This is the lower side member of a dry cabinet's frame, 1,200 a year. It holds two panels and passes the shelf load to the castors. Datum: its lower outer edge, at mid-length.

- Ends: corner blocks 505 mm apart, with pegs 20.7 mm square and 25 mm long, centred 12.5 mm in and up.
- Panels: 4 mm floor and side panel, outer faces 1.5 mm inside the frame's faces, edges 27 mm from the datum, 2 mm free to grow.
- Each panel is wedged from inside by a 2.4 mm rubber strip, whose 2.6 mm edge bead is squeezed to 2.0 mm.
- Panel support continues airtight round the corners.
- Shelf uprights stand on top at ±210 mm, each with 400 N. A 3.2 mm rivet holds each, 20 mm up on the inner face.
- Gussets for the castors lie underneath, on 4 mm rivets 12.5 mm in, at ±177.5 and ±197.5 mm. Wheels touch the floor up to 268 mm from the middle.

Two panels meet here at right angles, so the bar needs two grooves along its whole length. Extruded 6063 gives both in one section, round a 25 mm square tube with 2 mm walls.

The load is modest. From upright to wheel the lever is at most 268 - 210 = 58 mm, so 400 N gives 23 N m. On the tube's 1,308 mm³ that is 18 MPa.

Each groove is 10 mm deep and 6.5 mm wide between 1.5 mm lips, which suits a 4 mm panel and its wedge. A 0.5 mm nib on the inner lip squeezes the bead and keeps it in. The tube is sawn square for the corner blocks, while the lips are mitred to meet their neighbours.

The rivet holes, 4.1 mm below and 3.3 mm on the inner face, go through one wall only. The upright's holes lie above the floor groove, where the wall is plain.

The model, in build123d:

```python
"""Base side bar."""

from build123d import *

WIDTH = 555
TUBE, EDGE_R = 25, 2
WALL = 2
LIP = 10
LIP_T, GROOVE, DIE_R = 1.5, 6.5, 0.5
NIB, NIB_L = 0.5, 1.2  # on the inner lip
SHORT = WIDTH - 2 * TUBE
GUSSET_RIVET_INS = (80, 100)
GUSSET_RIVET_D, UPRIGHT_RIVET_D, RIVET_PLAY = 4, 3.2, 0.1
UPRIGHT_SPAN = 420
TAB_HOLE_IN = 20
SIDE = WIDTH / 2
BOTH = (-1, 1)
X, Y, Z = Vector(1, 0, 0), Vector(0, 1, 0), Vector(0, 0, 1)
UP = (Align.CENTER, Align.CENTER, Align.MIN)
GUSSET_HOLES = [((TUBE / 2, 0, s * (SIDE - u)), Y, GUSSET_RIVET_D + RIVET_PLAY) for s in BOTH for u in GUSSET_RIVET_INS]
UPRIGHT_HOLES = [((TUBE, TAB_HOLE_IN, s * UPRIGHT_SPAN / 2), -X, UPRIGHT_RIVET_D + RIVET_PLAY) for s in BOTH]
GROOVE_LIPS = [(TUBE + LIP, 0, DIE_R), (TUBE + LIP, LIP_T, DIE_R), (TUBE, LIP_T, 0), (TUBE, LIP_T + GROOVE, 0),
               (TUBE + LIP - NIB_L, LIP_T + GROOVE, 0), (TUBE + LIP - NIB_L, LIP_T + GROOVE - NIB, 0.4),
               (TUBE + LIP, LIP_T + GROOVE - NIB, DIE_R), (TUBE + LIP, 2 * LIP_T + GROOVE, DIE_R), (TUBE, 2 * LIP_T + GROOVE, DIE_R)]


def oblong(depth, inset, edge_r, least_r):
    """A line that runs round inside a tube's outline."""
    return [(inset, inset, max(edge_r - inset, least_r)), (TUBE - inset, inset, least_r),
            (TUBE - inset, depth - inset, least_r), (inset, depth - inset, least_r)]


def tube_section(depth, edge_r, grooves):
    """Outline and void of a bar with one groove, or with a second one square to it."""
    far_side = [(y, x, r) for x, y, r in GROOVE_LIPS[::-1]] if grooves == 2 else [(0, depth, DIE_R)]
    return [(0, 0, edge_r), *GROOVE_LIPS, (TUBE, depth, DIE_R), *far_side], oblong(depth, WALL, edge_r, DIE_R)


EDGE_SECTION = tube_section(TUBE, EDGE_R, 2)


def rounded(corners):
    with BuildSketch() as section:
        Polygon(*[c[:2] for c in corners], align=None)
        for x, y, radius in corners:
            if radius:
                fillet(section.vertices().sort_by_distance((x, y, 0))[0], radius)
    return section.sketch


section = EDGE_SECTION
length = SHORT
holes = GUSSET_HOLES + UPRIGHT_HOLES

with BuildPart() as piece:
    with BuildSketch():
        add(rounded(section[0]))
        add(rounded(section[1]), mode=Mode.SUBTRACT)
    extrude(amount=length / 2, both=True)
    for way in (X, Y):
        for end in BOTH:
            split(bisect_by=Plane(way * TUBE + Z * end * length / 2, z_dir=way + Z * end), keep=Keep.BOTTOM)
    for mouth, way, d in holes:
        with Locations(Plane(mouth, z_dir=way)):
            Cylinder(d / 2, 2 * WALL, align=UP, mode=Mode.SUBTRACT)

result = piece.part
```
